Four posts hold up the deck of a quadcopter above the plate that clamps its arms. They also serve as the nuts of the inner arm screws.

- Distance between plate and deck: 25 mm.
- From below, an M3 screw reaches 6 mm into the post, through a 3.2 mm hole with a 0.3 mm chamfer.
- From above, an M3 screw reaches 5 mm in.
- The arm joint can pull on the lower screw with up to 250 N. The deck carries 60 N, shared with other posts.
- The plates are laminate and must not be crushed.
- The deck comes off for repairs, so the upper thread is used often.
- 6,000 a year, for outdoor use.

The lower thread sees the real load: 250 N of screw pull, which the post's end face passes into the laminate. A 6 mm diameter leaves a ring of contact from 3.8 to 5.4 mm, about 11.6 mm², so the pressure is 22 MPa. The laminate bears that, but tightening adds more, so the screw torque must be limited.

I turn the post from 6061-T6 bar and anodise it. Aluminium threads last through repeated repairs, where a plastic post would wear. The piece is round and alike at both ends, so it cannot be fitted the wrong way up. It has no flats, so pliers must hold it if it turns with a screw.

Each end is tapped M3 for 8 mm, which leaves 2 mm beyond the longer screw. The core holes are 10 mm deep to give the tap room, and about 3.5 mm of solid metal remains between their points. The outer edges are broken by 0.3 mm.

The part in CadQuery (millimetres):

```python
"""Short post."""

import math
import cadquery as cq

BAY_H = 25
POST_D, POST_THREAD, POST_DRILL, POST_BREAK = 6, 8, 10, 0.3


def section(profile):
    """The half section of a turned piece, from (radius, z)."""
    return cq.Workplane("XZ").polyline(profile).close()


def drill_point(diameter):
    return diameter / 2 / math.tan(math.radians(59))


length = BAY_H

r, core = POST_D / 2, 2.5 / 2
end = [
    (0, POST_DRILL + drill_point(2.5)),
    (core, POST_DRILL),
    (core, POST_THREAD),
    (1.5, POST_THREAD),
    (1.5, 0),
    (r - POST_BREAK, 0),
    (r, POST_BREAK),
]

result = section(end + [(x, length - z) for x, z in end[::-1]]).revolve(360, (0, 0, 0), (0, 1, 0))
```
